Fingers set a pipette's volume by turning its knob against 10 to 40 N mm, and this band gives them their hold. The knob has a groove 14.6 mm across and 4 mm wide, between a 15.4 mm edge below and a 16.6 mm rim above; measured from the groove's lower edge, two opposite windows 5 mm wide pierce its 1.2 mm wall from 0.4 to 2.8 mm, and an 11.9 mm bead turns freely inside them. At full stroke the knob sinks into a well of 18.7 mm, which the band must not touch; it is wiped with 70% ethanol at 4 to 40 °C, and the yearly need is 100,000.

The band goes on from below, where it need only pass the 15.4 mm edge to reach its groove. From a 14.6 mm bore that is 5.5% of stretch, and about 15% at the lugs, which start 13.4 mm apart. A soft TPE takes this, so the band can be one closed ring with no joint, and it can be injection moulded in quantity.

It fills the 4 mm groove. Two lugs, 4.9 mm wide and 2.3 mm high, enter the windows to key the band to the knob, so that it need not rely on friction alone to pass on the 40 N mm. They reach in only 0.6 mm, half the wall, and so stay clear of the bead that turns inside. Their inner faces are curved to a 6.7 mm radius about the axis, so the sides, which take the torque, overlap the wall by 0.6 mm too. There 40 N mm presses with about 3 N a lug, or 2 MPa, and shears the lug's 11 mm² root by under 0.3 MPa, which a soft TPE bears. Flat faces would overlap the wall by only 0.16 mm at the sides, and at 8 MPa soft TPE would ride out of the windows.

The outside is crowned, with ten round dots that stand out about 0.3 mm for the fingers to catch. Across the dots it measures 17.6 mm, which leaves about 0.6 mm a side in the well.

The model, in CadQuery:

```python
"""Grip band."""

import cadquery as cq

BAND_X = 222.8
BAND_TOP = 226.8
BUTTON_R = 8.5
DOTS = 10
FLOOR_X = 223.2
LIP_X = 225.6
GROOVE_R = 7.3
LUG_R = 6.7

width = BAND_TOP - BAND_X

profile = (
    cq.Sketch()
    .polygon([
        (0, GROOVE_R),
        (0, BUTTON_R - 0.6),
        (width / 2, BUTTON_R + 0.05),
        (width, BUTTON_R - 0.1),
        (width, GROOVE_R),
        (0, GROOVE_R),
    ])
    .vertices(">Y")
    .fillet(5)
)
band = cq.Workplane("XY").placeSketch(profile).revolve(360, (0, 0, 0), (1, 0, 0))

dot = cq.Workplane("XZ", origin=(width / 2, BUTTON_R - 0.4, 0)).sphere(0.7)
for k in range(DOTS):
    band = band.union(dot.rotate((0, 0, 0), (1, 0, 0), k * 360 / DOTS))

for side in (1, -1):  # lugs
    band = band.union(
        cq.Workplane("XY")
        .box(LIP_X - FLOOR_X - 0.1, 7.5 - 6, 2 * 2.45)
        .translate(((FLOOR_X + LIP_X) / 2 - BAND_X, side * (6 + 7.5) / 2, 0))
    )
# curves the lugs' inner faces about the axis, so that their sides reach in as far as their middles
band = band.cut(cq.Workplane("YZ").circle(LUG_R).extrude(width))

result = band
```
